A mapping drone carries its camera screen up in a bay in its foam body. Your part closes that bay from above and keeps the camera in.

Datum: the bay's rear wall, on the centre line, level with the camera's back.
- Bay opening: 108.6 mm wide, 59.6 mm long, corner radius 4.
- Ahead of it the opening goes on, 48 mm wide, to 72.3 mm from the datum. That front wall is curved about a cross axis 20 mm above the datum.
- The rear wall has two windows, 18 mm wide and 5 mm deep, whose tops lie 5 mm up. The front wall has two round hollows, 9.8 mm long and 1.35 mm deep, 7 mm up. All four are centred 18 mm from the centre line.
- The body's skin, which you continue, lies 18 mm up on the centre line and 8 mm up at 54 mm to each side.
- A finger notch in the body, 22 mm wide, runs from 69 to 87 mm ahead. It is sunk to 12 mm below the datum, and goes on to the bay as a trench 18 mm wide.
- A pull ribbon, 15 x 0.3 mm, lies on the front half of the camera's back, 33 mm right of centre.

On a rough landing the camera may push up with 5 N. One bare hand opens the cover in the field. We need 1,500 a year.

The cover continues a foam skin and should weigh next to nothing, so it is moulded from the same polypropylene beads as the body, with 0.3 mm of play all round. Only the front edges beside the 48 mm wide part stand further off the bay's straight wall, so that they can swing past it: about 1 mm at the skin's outer ends, and 3.8 mm at the underside. Its flat underside lies level with the camera's back, so the camera can't climb out of its bay.

The curved front wall suggests the motion: hook in the rear, swing the front down. Two tongues, 16 mm wide, reach 4.5 mm under the rear rim. At the front two rounded beads, each 8 mm long, snap 1.2 mm into the wall. Foam gives enough for that, and no separate latch is needed. Whether the beads hold 5 N is to be tested.

To open it, a fingertip enters the body's notch and hooks into a recess 18 mm wide, which reaches 9 mm under the cover's edge. About 9 mm of foam stays above it as a lip. A groove 0.3 mm deep in the underside takes the ribbon's tail.

The part in build123d (millimetres):

```python
"""Camera cover, placed as in the drone: x to the left, y aft from the nose, z up from the belly. The brief's datum lies at (0, 181.3, 50)."""

import math
from functools import cache
from build123d import *

WING_Z = 33  # the wing plane, where the body's shells and the foam moulds part
BODY_ROWS = [
    (0, 0, 336, 36, 33, 95, 32.7, 32.6),
    (19, 2, 334, 35, 32, 86, 32, 31.5),
    (35, 8, 326, 32, 29, 64, 30, 28),
    (48, 17, 316, 28, 26, 46, 27, 22.5),
    (58, 30, 306, 23, 22, 36, 23, 17),
    (66, 46, 296, 18.5, 17, 30, 18, 11),
    (74, 66, 289, 15.2, 11, 28, 14.5, 8),
    (84, 84, 286, 13.2, 8, 26, 12.2, 6),
    (98, 96, 285, 12, 7, 26, 10.5, 5),
]
CROWN_Y, KEEL_Y = (110, 250), (140, 260)  # where front height and depth run over into the rear ones
TAIL_EDGE = 2.5
MARK_D = 3.5
MARK_DEPTH = 0.3
COVER_MARKS = {"electronics": ((12, 32, 50), (56, 76)), "camera": ((12, 32, 48), (132, 152, 172)), "battery": ((12, 32, 48), (204, 220, 236))}
COVER_PLAY = 0.3
BATTERY, BATTERY_AT = (105, 34, 24), (0, 213.5, 19)  # on the balance point
LEAD_ROOM_HALF, LEAD_ROOM_Y, LEAD_ROOM_Z = 49, (201, 263), (50, 53)  # for plug, leads and cooling air; its roof in the body and in the battery cover
RIBBON, RIBBON_T, RIBBON_TAIL, CAMERA_RIBBON_X = 15, 0.3, 30, -33
CAMERA = (99, 59, 27)
CAMERA_AT = (4.5, 151.5, 23)
CAMERA_PLAY, LOBE_HALF = 0.3, 24
BATTERY_TOP, CAMERA_TOP = BATTERY_AT[2] + BATTERY[2], CAMERA_AT[2] + CAMERA[2]
CAMERA_Y = [CAMERA_AT[1] + side * (CAMERA[1] / 2 + CAMERA_PLAY) for side in (-1, 1)]
COVERS = {"electronics": (43, 97, 44, 61), "camera": (CAMERA_Y[1], 109, CAMERA_TOP, 60), "battery": (195, 246, BATTERY_TOP, 58)}
FRONT_COVER_HALF = (58, 60)
SWING_Z = 70
COVER_TONGUE, LUG_X, BEAD_SIZE, BEAD_Z = (16, 4.5, 5), 18, (10, 8, 1.5), 57  # width, reach, thickness; diameter, length, height
FINGER_AT = 103
VENT_Y = 252
FINGER_SIZE = (22, 18)
FINGER_WIDTH, FINGER_REACH, FINGER_FLOOR = 18, 12, 3  # the recess under a cover's lip
SLIT, SLIT_WIDTH, SLIT_Z = [(53, 188), (62, 242)], 1.6, (55, 50)  # the battery cover's side seam


def cos(a):
    return math.cos(math.radians(a))


def both_sides(half):
    return half + [(-x, y) for x, y in half[::-1] if x]


def prism(corners, z0, z1, radius=0, draft=0):
    """An outline drawn at z0 and extruded to z1, narrowing by the draft."""
    with BuildPart() as part:
        with BuildSketch(Plane.XY.offset(z0)) as sketch:
            Polygon(*corners, align=None)
            if radius:
                fillet(sketch.vertices(), radius)
        extrude(amount=abs(z1 - z0), dir=(0, 0, 1 if z1 > z0 else -1), taper=draft)
    return part.solid()


def block(x, y, z, radius=0, draft=0):
    return prism([(x[0], y[0]), (x[1], y[0]), (x[1], y[1]), (x[0], y[1])], *z, radius, draft)


def about(middle, size):
    return middle - size / 2, middle + size / 2


def bar(x0, x1, y, z, d0, d1=None):
    """A round along x."""
    base = Plane((x0, y, z), z_dir=(1 if x1 > x0 else -1, 0, 0))
    return Solid.make_cone(d0 / 2, d1 / 2, abs(x1 - x0), base) if d1 else Solid.make_cylinder(d0 / 2, abs(x1 - x0), base)


def other_side(shape):
    return shape.mirror(Plane.YZ)


def pair(shapes):
    return [*shapes, *map(other_side, shapes)]


def ease(u):
    u = min(max(u, 0), 1)
    return u * u * (3 - 2 * u)


def bulge(u, fullness):
    return (1 - (1 - min(max(u, 0), 1)) ** fullness) ** (1 / fullness)


def aerofoil(nose, tail, top, bottom, place, wrap, count=16):
    """One curve from the upper trailing edge round the nose to the lower; its points crowd at the nose."""
    ys = [nose + (tail - nose) * (1 - cos(wrap * k / count)) / (1 - cos(wrap)) for k in range(1, count + 1)]
    points = [place(y, top(y)) for y in ys[::-1]] + [place(nose, 0)] + [place(y, -bottom(y)) for y in ys]
    return Wire([Edge.make_spline(points, parameters=list(range(len(points)))), Edge.make_line(points[-1], points[0])])


def body_section(x, nose, tail, top_front, top_rear, slope, keel_front, keel_rear):
    def side(front, rear, between, nose_run, tail_run):
        def height(y):
            full = front + (rear - front) * ease((y - between[0]) / (between[1] - between[0]))
            return (TAIL_EDGE + (full - TAIL_EDGE) * bulge((tail - y) / tail_run, 1.6)) * bulge((y - nose) / nose_run, 2.2)
        return height

    top = side(top_front, top_rear, CROWN_Y, 2 * top_front + 12, slope)
    keel = side(keel_front, keel_rear, KEEL_Y, 2.9 * keel_front + 8, 2.5 * keel_rear + 10)
    return aerofoil(nose, tail, top, keel, lambda y, z: Vector(x, y, WING_Z + z), 170, 18)


@cache
def body_skin():
    rows = [(-r[0], *r[1:]) for r in BODY_ROWS[:0:-1]] + BODY_ROWS
    return Solid.make_loft([body_section(*r) for r in rows])


def vent_marks(skin, points):
    """The shallow round marks that the mould's steam vents leave on an upper surface."""
    surface, marks = max(skin.faces(), key=lambda f: f.area), []
    for x, y in points:
        at, normal = max(surface.find_intersection_points(Axis((x, y, 0), (0, 0, 1))), key=lambda hit: hit[0].Z)
        marks.append(Solid.make_cylinder(MARK_D / 2, 2, Plane(at - normal * MARK_DEPTH, z_dir=normal)))
    return marks


def body_marks(xs, ys):
    return vent_marks(body_skin(), [(side * x, y) for x in xs for y in ys for side in (1, -1)])


def camera_bay(z0, z1, more=0):
    more += CAMERA_PLAY
    half = CAMERA_AT[0] + CAMERA[0] / 2 + more
    return block((-half, half), about(CAMERA_AT[1], CAMERA[1] + 2 * more), (z0, z1), 4)


def hatch(corners, radius, z0, z1, more=0):
    with BuildPart() as part:
        with BuildSketch(Plane.XY.offset(z0)) as sketch:
            Polygon(*corners, align=None)
            if radius:
                fillet(sketch.vertices(), radius)
            if more:
                offset(amount=more, kind=Kind.INTERSECTION)
        extrude(amount=z1 - z0, dir=(0, 0, 1))
    return part.solid()


def cover_way(name):
    """1 where a cover's finger end lies aft of its tongues, else -1."""
    return 1 if COVERS[name][1] > COVERS[name][0] else -1


def swing(name, end, more=0):
    """The round within which a cover swings about its tongue end."""
    hook = COVERS[name][0]
    return bar(-80, 80, hook, SWING_Z, 2 * (abs(end - hook) + more))


def top_hatch(name, more=0):
    """A hatch down to its ledge; of the camera's, the lobe that reaches the finger notch."""
    hook, end, ledge, _ = COVERS[name]
    (x0, y0), (x1, y1) = SLIT
    past = end + cover_way(name)
    half = {"electronics": list(zip(FRONT_COVER_HALF, (hook, past))),
            "camera": [(LOBE_HALF, past), (LOBE_HALF, CAMERA_AT[1])],
            "battery": [(x0 + (x1 - x0) * (y - y0) / (y1 - y0), y) for y in (hook, past)]}[name]
    return hatch(both_sides(half), 3, ledge, 80, more).intersect(swing(name, end, more)).solid()


def tongues(name):
    (hook, _, ledge, _), way, (wide, reach, thick) = COVERS[name], cover_way(name), COVER_TONGUE
    with BuildPart() as part:
        with BuildSketch(Plane.YZ.offset(LUG_X - wide / 2)):
            Polygon(*[(hook + way * y, ledge + z) for y, z in ((2, 0), (0, 0), (-reach, thick - 3), (-reach, thick), (2, thick))], align=None)
        extrude(amount=wide, dir=(1, 0, 0))
    return pair([part.solid()])


def beads(name, more=0):
    (hook, end, _, _), (d, long, high) = COVERS[name], BEAD_SIZE
    radius = abs(end - hook) - COVER_PLAY + high - d / 2
    y = hook + cover_way(name) * math.sqrt(radius ** 2 - (SWING_Z - BEAD_Z) ** 2)
    return pair([bar(*about(LUG_X, long + 6 * more), y, BEAD_Z, d + more)])


def finger_notch(y, z):
    return block(about(0, FINGER_SIZE[0]), about(y, FINGER_SIZE[1]), (z, 80), 7)


def finger_recess(name, z0, z1=None):
    """The room under a cover's lip, into which a fingertip hooks"""
    _, end, _, lip = COVERS[name]
    return block(about(0, FINGER_WIDTH), sorted(end + cover_way(name) * y for y in (6, -FINGER_REACH)), (z0, z1 or lip))


def slits():
    (x0, y0), (x1, y1) = SLIT
    length = math.hypot(x1 - x0, y1 - y0)
    with BuildPart() as part:
        with BuildSketch(Plane((x0, y0, 0), x_dir=(x1 - x0, y1 - y0, 0), z_dir=(y1 - y0, x0 - x1, 0))):
            Polygon((0, SLIT_Z[0]), (length, SLIT_Z[1]), (length, 75), (0, 75), align=None)
        extrude(amount=SLIT_WIDTH / 2, both=True)
    return pair([part.solid()])


def cover_marks(name):
    return body_marks(*COVER_MARKS[name])


def cover_plug(name):
    """A cover below the skin, without its tongues."""
    ledge = COVERS[name][2]
    with BuildPart() as part:
        add(top_hatch(name, -COVER_PLAY))
        if name == "camera":
            add(camera_bay(ledge, 80, -COVER_PLAY).intersect(swing(name, CAMERA_Y[0], -COVER_PLAY)).solid())
            add(block(about(CAMERA_RIBBON_X, RIBBON + 1), (CAMERA_Y[0], CAMERA_Y[0] + RIBBON_TAIL + 2), (ledge - 1, ledge + RIBBON_T)), mode=Mode.SUBTRACT)
        add(beads(name))
        if name == "battery":
            add(block(about(0, 2 * LEAD_ROOM_HALF), LEAD_ROOM_Y, (ledge - 1, LEAD_ROOM_Z[1]), 4), mode=Mode.SUBTRACT)
            add(slits(), mode=Mode.SUBTRACT)
        add(finger_notch(VENT_Y if name == "battery" else FINGER_AT, ledge - 1), mode=Mode.SUBTRACT)
        add(finger_recess(name, ledge + FINGER_FLOOR if name == "electronics" else ledge - 1), mode=Mode.SUBTRACT)
    return part.solid()


name = "camera"

with BuildPart() as part:
    add(body_skin())
    add(cover_plug(name), mode=Mode.INTERSECT)
    add(tongues(name))
    add(cover_marks(name), mode=Mode.SUBTRACT)

result = part.part
```
